An RC servo's gears need a lid that also mounts the servo: screws on a 47.5 x 10 mm pattern, through rubber grommets with 4.6 mm necks. Heights are from the servo's underside, x from its middle. The lid meets a 38.1 x 18.8 case at z = 24, over a lip 0.6 high and 0.55 inside the outline, and takes four 2 mm screws at x ±16.85, y ±7.2 that end at z = 29.3. It holds a 10 x 3 ball bearing, bottom at z = 33.5, at x = -9.7, under up to 140 N sideways; the arm above starts at z = 37.7. It steadies 1.5 mm pins ending at z = 34.4, at x = 1.15 and 10.15. A wheel of 7.3 radius turns at x = 1.15 up to z = 33.2; its top has a recess 9.6 across, down to z = 31.6, with room for a pin seat. A pinion of 2.64 radius turns at x = 10.15, also up to z = 33.2. The output gear, 8.15 in radius, has a 24-degree lug from z = 29.45 to 31.3 that must stop 90 degrees either side of the cable end. Make 200,000 a year.

One moulding in PA6-GF30 places the bearing, both pin seats and the stops from a single core, so their positions don't depend on assembly.

The bearing pocket is 9.97 mm for a 0.03 mm press, and its floor touches only the outer ring. About 0.9 mm of wall surrounds it, so four gussets brace the boss against the 140 N.

The roof is at 32.5 mm, but the wheel reaches 33.2 mm. A platform rises to 35.2 mm there, with a bulge of 8.7 mm radius round the wheel. Pin seats are 1.51 mm, so the cover slips over both pins.

The lugs are 2.1 mm thick with open keyhole slots, which let the grommets slide in from the ends. A sloping rib and a 1 mm root fillet stiffen each lug. Two posts meet the output's lug at 90 degrees each way. The screws cut about 4.4 mm into 1.6 mm pilot holes.

The part in CadQuery (millimetres):

```python
"""Top cover."""

import math
import cadquery as cq

DRAFT = 0.6  # degrees
LEAD_IN, SMALL_LEAD_IN = 0.3, 0.15  # the small one where the wall has no room for more
ROOT_R = 0.4  # inside corners of the mouldings
OUTPUT_X = -9.7
MIDDLE_X = OUTPUT_X + 10.85  # pin of gears 1 and 3
FAR_X = MIDDLE_X + 9  # pin of gear 2, over the motor
TRAVEL = 90  # each way from neutral, to the stops
CASE_L, CASE_W, CASE_H, CASE_R = 38.1, 18.8, 37.3, 1.5
WALL, COVER_WALL = 1.05, 0.95
UPPER_SEAM_Z = 24
LIP_H = 0.6
LIP_INSET = 0.55
LIP_PLAY = 0.05
SCREW_X, SCREW_Y = 16.85, 7.2
SCREW_PILOT_D = 1.6
SCREW_BOSS_R = 1.9
CORNERS = [(sx * SCREW_X, sy * SCREW_Y) for sx in (-1, 1) for sy in (-1, 1)]
SHOULDER_Z, ROOF_Z, ROOF_INSET = 32, 32.5, 0.5
CEILING_Z = 31.5
PLATFORM_Z, PLATFORM_W, BULGE_R, PLATFORM_EDGE_R = 35.2, 15.7, 8.7, 0.3
PLATFORM_CEILING_Z = 34
RAMP_TOP_X, RAMP_FOOT_X = 14, 18
BOSS_D, BOSS_EDGE_R, BOSS_HOLE_D = 11.9, 0.4, 6.3
GUSSET_T, GUSSET_REACH, GUSSET_TOP_Z, GUSSET_ANGLES = 1.3, 8.4, 37, (0, 120, 180, 240)
LUG_SPAN, LUG_Z, LUG_T, LUG_CORNER_R, LUG_ROOT_R = 53.6, 27, 2.1, 1.2, 1
RIB_T, RIB_ROOT_H, RIB_TIP_H = 1.2, 2.4, 1.1
MOUNT_L, MOUNT_W, SEAT_D, MOUTH_W = 47.5, 10, 4.6, 3.3  # standard servo mounting pattern
LABEL_X, LABEL_L, LABEL_W, LABEL_R, LABEL_T = 8.35, 9, 14, 1.2, 0.2
POST_R, POST_SWEEP = 5.4, 28  # stop posts
MIDDLE_SEAT_Z, PIN_BOSS_D = 31.7, 3.6  # upper pin seat
END_PLAY, WHEEL_GAP = 0.1, 0.25  # between thrust faces, and between wheels that pass over each other
PIN_TOP_Z = 34.4
UPPER_SEAT_D = 1.51
GEAR_1_Z, GEAR_1_FACE, GEAR_2_FACE, GEAR_3_FACE = 21.3, 1.1, 1.85, 3.5
OUTPUT_FACE, OUTPUT_ROOM_R = 4.7, 8.4  # the screw bosses are hollowed to this radius
STOP_SWEEP = 24
BEARING_D = 10
BEARING_W = 3
BEARING_Z = 33.5
BEARING_PRESS = 0.03
LIP_Z = UPPER_SEAM_Z + LIP_H
GEAR_2_Z = GEAR_1_Z + GEAR_1_FACE + WHEEL_GAP
OUTPUT_Z = GEAR_2_Z + GEAR_2_FACE + WHEEL_GAP
POST_Z = GEAR_3_WHEEL_Z = OUTPUT_Z + OUTPUT_FACE + WHEEL_GAP
GEARS_TOP_Z = GEAR_3_WHEEL_Z + GEAR_3_FACE
FAR_SEAT_Z = GEARS_TOP_Z + END_PLAY


def polar(radius, degrees):
    return radius * math.cos(math.radians(degrees)), radius * math.sin(math.radians(degrees))


def prism(sketch, z, height, taper=0, x=0):
    """Extrudes a sketch upwards from that height."""
    return cq.Workplane("XY", origin=(x, 0, z)).placeSketch(sketch).extrude(height, taper=taper)


def cylinder(x, y, z, radius, height):
    return cq.Workplane("XY", origin=(x, y, z)).circle(radius).extrude(height)


def rounded_rect(length, width, radius):
    return cq.Sketch().rect(length, width).vertices().fillet(radius).reset()


def outline(inset=0.0):
    """The case in plan."""
    return rounded_rect(CASE_L - 2 * inset, CASE_W - 2 * inset, max(CASE_R - inset, 0.4))


def corner_blocks(x, y, radius):
    """Four blocks that fill the corners beyond x and y."""
    block = rounded_rect(CASE_W / 2, CASE_W / 2, radius)
    return cq.Sketch().rarray(2 * x + CASE_W / 2, 2 * y + CASE_W / 2, 2, 2).face(block).reset()


def screw_columns(radius=SCREW_BOSS_R):
    return corner_blocks(SCREW_X - radius, SCREW_Y - radius, radius)


def gear_room(wall):
    """The room round the gears in plan, between the four screw bosses."""
    return outline(wall).face(screw_columns(), mode="s").clean()


def boss_reliefs(z, height):
    """What the output gear needs of the two screw bosses beside it."""
    columns = prism(screw_columns(SCREW_BOSS_R + ROOT_R), z, height)
    return cylinder(OUTPUT_X, 0, z, OUTPUT_ROOM_R, height).intersect(columns)


def sector(plane, inner, outer, start, sweep):
    middle, end = start + sweep / 2, start + sweep
    return (
        plane.moveTo(*polar(inner, start))
        .lineTo(*polar(outer, start))
        .threePointArc(polar(outer, middle), polar(outer, end))
        .lineTo(*polar(inner, end))
        .threePointArc(polar(inner, middle), polar(inner, start))
        .close()
    )


def lead_in(x, y, z, diameter, size=LEAD_IN):
    """Chamfers the mouth of a hole that goes up from there."""
    return cq.Solid.makeCone(diameter / 2 + size, diameter / 2, size, cq.Vector(x, y, z), cq.Vector(0, 0, 1))


def platform(inset, foot_z, top_z, ramp_shift, taper):
    """The raised part of the top cover, with its bulge over gear 3 and its ramp; inset, the room under it."""
    plan = (
        cq.Sketch()
        .push([(MIDDLE_X, 0)])
        .circle(BULGE_R - inset)
        .reset()
        .push([(MIDDLE_X + CASE_L / 4, 0)])
        .rect(CASE_L / 2, PLATFORM_W - 2 * inset)
        .reset()
        .clean()
    )
    ramp = cq.Plane(
        origin=(RAMP_TOP_X - ramp_shift, 0, top_z),
        xDir=(0, 1, 0),
        normal=(PLATFORM_Z - ROOF_Z, 0, RAMP_FOOT_X - RAMP_TOP_X),
    )
    body = prism(plan, foot_z, top_z - foot_z, taper).cut(cq.Workplane(ramp).rect(60, 60).extrude(20))
    return (
        body.edges("not |Y")
        .filter(lambda e: e.BoundingBox().zmax > top_z - 0.01 and e.Length() > 3)
        .fillet(PLATFORM_EDGE_R)
    )


lug_top = LUG_Z + LUG_T

arms = cq.Sketch()
for angle in GUSSET_ANGLES:
    arms = arms.push([polar((GUSSET_REACH + 1) / 2, angle)]).rect(GUSSET_REACH + 1, GUSSET_T, angle=angle).reset()
gussets = prism(arms.clean(), SHOULDER_Z, GUSSET_TOP_Z - SHOULDER_Z, DRAFT, x=OUTPUT_X).intersect(
    cq.Workplane(
        obj=cq.Solid.makeCone(
            GUSSET_REACH,
            BOSS_D / 2 - BOSS_EDGE_R / 2,
            GUSSET_TOP_Z - ROOF_Z,
            cq.Vector(OUTPUT_X, 0, ROOF_Z),
            cq.Vector(0, 0, 1),
        )
    )
)

upper_room = platform(WALL, CEILING_Z, PLATFORM_CEILING_Z, 0.4, DRAFT).cut(
    prism(screw_columns(SCREW_BOSS_R + 1.5 * ROOT_R), 0, PLATFORM_Z)
)

room = prism(gear_room(COVER_WALL), LIP_Z, CEILING_Z - LIP_Z, DRAFT).faces(">Z").edges().fillet(ROOT_R)
room = room.union(upper_room).union(boss_reliefs(LIP_Z, POST_Z - LIP_Z))
# stop posts
face = 180 - TRAVEL - STOP_SWEEP / 2
for start in (face - POST_SWEEP, -face):
    post = sector(cq.Workplane("XY", origin=(OUTPUT_X, 0, POST_Z)), POST_R, CASE_W / 2 + 2, start, POST_SWEEP)
    room = room.cut(post.extrude(CEILING_Z - POST_Z))
# pin bosses
for x, z in ((MIDDLE_X, MIDDLE_SEAT_Z), (FAR_X, FAR_SEAT_Z)):
    room = room.cut(cylinder(x, 0, z, PIN_BOSS_D / 2, PLATFORM_Z - MIDDLE_SEAT_Z))

# skirt
cover = prism(outline(), UPPER_SEAM_Z, LUG_Z - UPPER_SEAM_Z)
# walls
cover = cover.union(prism(outline(), LUG_Z, SHOULDER_Z - LUG_Z, DRAFT))
cover = cover.faces(">Z").edges().fillet(0.2)
# roof, set back by a small step
cover = cover.union(prism(outline(ROOF_INSET), SHOULDER_Z, ROOF_Z - SHOULDER_Z))
cover = cover.faces(">Z").edges().fillet(0.2)

# lugs with keyhole slots
lugs = (
    rounded_rect(LUG_SPAN, CASE_W, LUG_CORNER_R)
    .rarray(MOUNT_L, MOUNT_W, 2, 2)
    .circle(SEAT_D / 2, mode="s")
    .reset()
    .rarray(LUG_SPAN, MOUNT_W, 2, 2)
    .rect(LUG_SPAN - MOUNT_L, MOUTH_W, mode="s")
    .reset()
    .clean()
)
cover = cover.union(prism(lugs, LUG_Z, LUG_T, DRAFT))

# fillets at the lugs' roots
root_x = CASE_L / 2 - 0.05
sag = LUG_ROOT_R * (1 - math.sqrt(0.5))
cover = cover.union(
    cq.Workplane("XZ")
    .moveTo(-root_x - LUG_ROOT_R, lug_top)
    .lineTo(root_x + LUG_ROOT_R, lug_top)
    .threePointArc((root_x + sag, lug_top + sag), (root_x, lug_top + LUG_ROOT_R))
    .lineTo(-root_x, lug_top + LUG_ROOT_R)
    .threePointArc((-root_x - sag, lug_top + sag), (-root_x - LUG_ROOT_R, lug_top))
    .close()
    .extrude(CASE_W / 2 - CASE_R, both=True)
)

# ribs between the slots
half = [
    (LUG_SPAN / 2 - 0.1, lug_top),
    (LUG_SPAN / 2 - 0.2, lug_top + RIB_TIP_H),
    (root_x - 0.1, lug_top + RIB_ROOT_H),
]
cover = cover.union(
    cq.Workplane("XZ")
    .polyline(half + [(-x, z) for x, z in reversed(half)])
    .close()
    .extrude(RIB_T / 2, both=True)
)

# output boss
cover = cover.union(
    cq.Workplane("XY", origin=(OUTPUT_X, 0, ROOF_Z)).circle(BOSS_D / 2).extrude(CASE_H - ROOF_Z, taper=DRAFT)
)
cover = cover.faces(">Z").edges().fillet(BOSS_EDGE_R)
cover = cover.edges(cq.selectors.NearestToPointSelector((OUTPUT_X, 0, ROOF_Z))).fillet(ROOT_R)

cover = cover.union(platform(0, SHOULDER_Z, PLATFORM_Z, 0, 1.5)).union(gussets)

# recess for the label
label = rounded_rect(LABEL_L + 0.3, LABEL_W + 0.3, LABEL_R + 0.15)
cover = cover.cut(prism(label, PLATFORM_Z - LABEL_T, LABEL_T, x=LABEL_X))

# rebate for the middle case's lip
cover = cover.cut(prism(outline(LIP_INSET - LIP_PLAY), UPPER_SEAM_Z, LIP_H))
cover = cover.cut(room)

# bearing pocket: its floor touches the outer ring only
seat_r, floor_z, relief_r = (BEARING_D - BEARING_PRESS) / 2, BEARING_Z + BEARING_W, BEARING_D / 2 - 0.6
cover = cover.cut(
    cq.Workplane("XZ", origin=(OUTPUT_X, 0, 0))
    .polyline(
        [
            (0, CEILING_Z),
            (seat_r + LEAD_IN, CEILING_Z),
            (seat_r, BEARING_Z),
            (seat_r, floor_z),
            (relief_r, floor_z),
            (relief_r, floor_z + 0.1),
            (BOSS_HOLE_D / 2, floor_z + 0.1),
            (BOSS_HOLE_D / 2, CASE_H),
            (0, CASE_H),
        ]
    )
    .close()
    .revolve(360, (0, 0, 0), (0, 1, 0))
)

# pin seats
for x, z, size in ((MIDDLE_X, MIDDLE_SEAT_Z, LEAD_IN), (FAR_X, FAR_SEAT_Z, SMALL_LEAD_IN)):
    cover = cover.cut(cylinder(x, 0, z, UPPER_SEAT_D / 2, PIN_TOP_Z + END_PLAY - z))
    cover = cover.cut(cq.Workplane(obj=lead_in(x, 0, z, UPPER_SEAT_D, size)))

# pilot holes for the case screws
for x, y in CORNERS:
    cover = cover.cut(cylinder(x, y, LIP_Z, SCREW_PILOT_D / 2, CEILING_Z - LIP_Z))
    cover = cover.cut(cq.Workplane(obj=lead_in(x, y, LIP_Z, SCREW_PILOT_D)))

result = cover
```
